- Carries rotor, brake hub and encoder of a servo motor; 5,000 rpm.
- Positions in mm from the mounting face, positive towards the encoder:
  - output end 24 h6, from -55; key 8 x 7 x 40 centred at -32; M8 centre thread
  - lip seal for 28 mm, -6 to 1
  - bearing 30 x 62 x 16, 5 to 21, locating the shaft both ways
  - rotor core, bore 38, gripping from 46.5 to 121.5, fitted from the output end
  - brake hub, bore 25, 141.15 to 161.15, key 8 x 7 x 18, fitted from the rear
  - bearing 20 x 47 x 14, 175.5 to 189.5
  - encoder taper 1:10, 9.25 at its mouth at 195, with M4 screw
- Loads: 30 N m peak; 700 N radial at -32; 300 N inward; 14.5 N m at the hub.
- 3,000 a year.

Parts come on from both ends, so the diameters fall both ways from one 42 mm collar at 121.5 mm. The rotor core stops against it. Its seat is 38.05 mm, a 0.05 mm press fit.

Strength is not the limit. I take the keyed end as a 20 mm round. At the keyway's inner end, 700 N on a 20 mm lever gives 14 N m and 18 MPa, and peak torque adds 19 MPa of shear. C45 carries that many times over, and its seal track can be induction hardened against the lip.

It is turned from bar, the keyways are milled, and all outside seats are ground between centres so that they run true to each other. A shoulder and a circlip groove, 28.6 mm across, hold the front bearing; the 300 N inward push goes through the circlip. A second groove holds the hub. Reliefs 1.5 mm wide at both bearing shoulders let the wheel run out. A cone leads the seal lip on to its track.

The model, in FreeCAD:

```python
"""Shaft."""

import math
import FreeCAD as App
import Part
from FreeCAD import Vector

PITCH = {3: 0.5, 4: 0.7, 5: 0.8, 6: 1.0, 8: 1.25, 10: 1.5}
LEAD = 0.6  # lead-in chamfers
PLATE_T = 12.5
PILOT_OUT = 6
FRAME_L = 154
SPIGOT_L = 5
FLANGE_T = 13.5
SEAL_SIZE = (28, 47, 7)  # DIN 3760: bore, outside, width
FRONT_BEARING = (30, 62, 16)  # 6206
BRACKET_T = 6
REAR_BEARING = (20, 47, 14)  # 6204
BOSS_OUT = 5.5
SHIM_T, WAVE_ROOM = 0.5, 1.5  # the shim is chosen to leave this room
BASE_SEAT = 11
SHEET_T = 0.5
SHEETS = 162
STACK_L = SHEET_T * SHEETS
CORE_BORE = 38
CORE_LIP = 2
BALANCE_DEPTH = 4
SHAFT_END_D, SHAFT_OUT, HUB_SEAT_D = 24, 55, 25
KEY_W, KEY_H, KEYWAY_DEPTH, OUTPUT_KEY_L, HUB_KEY_L = 8, 7, 4, 40, 18  # DIN 6885 A
KEYWAY_W = KEY_W - 0.03  # P9
FRONT_CLIP, HUB_CLIP = (28.6, 1.5), (23.9, 1.2)  # DIN 471: groove diameter, thickness
TAPER_D, TAPER_L, TAPER = 9.25, 11, 0.1  # the encoder's 1:10 seat
BRAKE_CORE_L = 19
BRAKE_GAP = 0.2
ARMATURE_T = 4.8
FOIL_T = 0.05
HUB_L = 20
HUB_TEETH_L = 9
HUB_CLEAR = 0.8
X_FLANGE = PLATE_T
X_FRAME = X_FLANGE + FLANGE_T
X_BRACKET = X_FRAME + FRAME_L
X_BASE = X_BRACKET + BRACKET_T
X_FRONT_BEARING, X_STATOR = 5, 42.5
X_RETAINER = X_FRONT_BEARING + FRONT_BEARING[2]
X_BRAKE = X_BRACKET - SPIGOT_L - BRAKE_CORE_L
X_FOIL = X_BRAKE - FOIL_T
X_ARMATURE = X_FOIL - BRAKE_GAP - ARMATURE_T
X_HUB = X_ARMATURE - HUB_CLEAR - HUB_TEETH_L
X_REAR_BEARING = X_BASE + BOSS_OUT - WAVE_ROOM - SHIM_T - REAR_BEARING[2]
X_ENCODER = X_BASE + BASE_SEAT
X_SHAFT_END = X_ENCODER - 2
X_OUTPUT_KEY = -SHAFT_OUT + 3 + OUTPUT_KEY_L / 2
X_HUB_KEY = X_HUB + HUB_L / 2


def half_section(corners):
    points = [Vector(r, 0, z) for r, z in corners]
    return Part.Face(Part.makePolygon(points + points[:1]))


def drill_depth(thread, depth):
    """How deep the tap drill's full diameter goes under a blind thread."""
    return depth + 2 * PITCH[thread]


CORE_L = STACK_L + CORE_LIP
X_CORE_END = X_STATOR + CORE_L - BALANCE_DEPTH
X_SEAL_TRACK, X_FRONT_SEAT, X_HUB_END = -PILOT_OUT - 1.5, X_FRONT_BEARING - 3.7, X_HUB + HUB_L
SHAFT_SEATS = [(SHAFT_END_D - 0.01, -SHAFT_OUT, X_SEAL_TRACK), (SEAL_SIZE[0] - 0.01, X_SEAL_TRACK, X_FRONT_SEAT), (FRONT_BEARING[0] + 0.005, X_FRONT_SEAT, X_RETAINER),
               (CORE_BORE + 0.05, X_STATOR - 2, X_CORE_END), (HUB_SEAT_D - 0.015, X_HUB, X_REAR_BEARING), (REAR_BEARING[0] + 0.005, X_REAR_BEARING, X_SHAFT_END)]
COLLAR_D, COLLAR_L = 42, 5
FRONT_GROOVES = [(FRONT_CLIP[0], X_FRONT_BEARING - FRONT_CLIP[1] - 0.1, X_FRONT_BEARING), (FRONT_BEARING[0] - 0.5, X_RETAINER - 1.5, X_RETAINER)]
REAR_GROOVES = [(HUB_CLIP[0], X_HUB_END, X_HUB_END + HUB_CLIP[1] + 0.1), (REAR_BEARING[0] - 0.5, X_REAR_BEARING, X_REAR_BEARING + 1.5)]
TAPER_SEAT = [(TAPER_D / 2 + 0.6, X_SHAFT_END), (TAPER_D / 2 - 0.05, X_SHAFT_END - 1), ((TAPER_D - TAPER * TAPER_L) / 2, X_SHAFT_END - TAPER_L)]
CENTRE_TAP, CENTRE_CONE_D, ENCODER_TAP = 19, 10, 8.5


def shaft_steps(stock=0.0):
    """The shaft's outside from each end up to the collar, with stock on the ground seats."""
    end, seal, bearing, core, hub, tail = [d / 2 + stock for d, _, _ in SHAFT_SEATS]
    front = [(end - 1, -SHAFT_OUT), (end, 1 - SHAFT_OUT), (end, X_SEAL_TRACK), (seal - 0.9, X_SEAL_TRACK), (seal, X_SEAL_TRACK + 2), (seal, X_FRONT_SEAT),
             (bearing - 0.4, X_FRONT_SEAT), (bearing, X_FRONT_SEAT + 0.7), (bearing, X_RETAINER), (17.7, X_RETAINER), (18, X_RETAINER + 0.3), (18, X_STATOR - 2),
             (core - 0.5, X_STATOR - 2), (core, X_STATOR), (core, X_CORE_END), (COLLAR_D / 2 - 0.5, X_CORE_END), (COLLAR_D / 2, X_CORE_END + 0.5)]
    rear = [(tail - LEAD, X_SHAFT_END), (tail, X_SHAFT_END - 1), (tail, X_REAR_BEARING), (hub - 0.3, X_REAR_BEARING), (hub, X_REAR_BEARING - LEAD), (hub, X_HUB),
            (15.5, X_HUB), (16, X_HUB - 0.5), (16, X_CORE_END + COLLAR_L), (COLLAR_D / 2 - 0.5, X_CORE_END + COLLAR_L), (COLLAR_D / 2, X_CORE_END + COLLAR_L - 0.5)]
    return front, rear


KEYWAYS = [(X_OUTPUT_KEY, OUTPUT_KEY_L, SHAFT_END_D / 2 - KEYWAY_DEPTH), (X_HUB_KEY, HUB_KEY_L, HUB_SEAT_D / 2 - KEYWAY_DEPTH)]  # middle, length, floor

origin, axis = Vector(0, 0, 0), Vector(0, 0, 1)
front, rear = shaft_steps()
profile = half_section([(0, -SHAFT_OUT), *front, *rear[::-1], *TAPER_SEAT, (0, TAPER_SEAT[-1][1])])
shaft = profile.revolve(origin, axis, 360)

for root, start, end in FRONT_GROOVES + REAR_GROOVES:
    groove = half_section([(root / 2, start), (root / 2 + 2, start), (root / 2 + 2, end), (root / 2, end)])
    shaft = shaft.cut(groove.revolve(origin, axis, 360))

for middle, length, floor in KEYWAYS:
    r = KEYWAY_W / 2
    low, high = middle - length / 2, middle + length / 2
    a, b = Vector(-r, floor, low + r), Vector(-r, floor, high - r)
    c, d = Vector(r, floor, high - r), Vector(r, floor, low + r)
    slot = Part.Wire([
        Part.LineSegment(a, b).toShape(),
        Part.Arc(b, Vector(0, floor, high), c).toShape(),
        Part.LineSegment(c, d).toShape(),
        Part.Arc(d, Vector(0, floor, low), a).toShape(),
    ])
    shaft = shaft.cut(Part.Face(slot).extrude(Vector(0, KEY_H, 0)))

# M8 centre hole with a plain 60 degree cone, 10 across; DIN 332-D has 12.2 and a recess ahead of the thread
front_end = Vector(0, 0, -SHAFT_OUT)
cone_h = CENTRE_CONE_D / 2 / math.tan(math.radians(60 / 2))
shaft = shaft.cut(Part.makeCylinder(8 / 2, CENTRE_TAP, front_end))
shaft = shaft.cut(Part.makeCone(CENTRE_CONE_D / 2, 0, cone_h, front_end))
shaft = shaft.cut(Part.makeCylinder(6.8 / 2, drill_depth(8, CENTRE_TAP), front_end))

taper_end = Vector(0, 0, X_SHAFT_END - TAPER_L)
shaft = shaft.cut(Part.makeCylinder(4 / 2, ENCODER_TAP, taper_end, -axis))
shaft = shaft.cut(Part.makeCylinder((4 - PITCH[4]) / 2, drill_depth(4, ENCODER_TAP), taper_end, -axis))

result = shaft.removeSplitter()
Part.show(result)
```
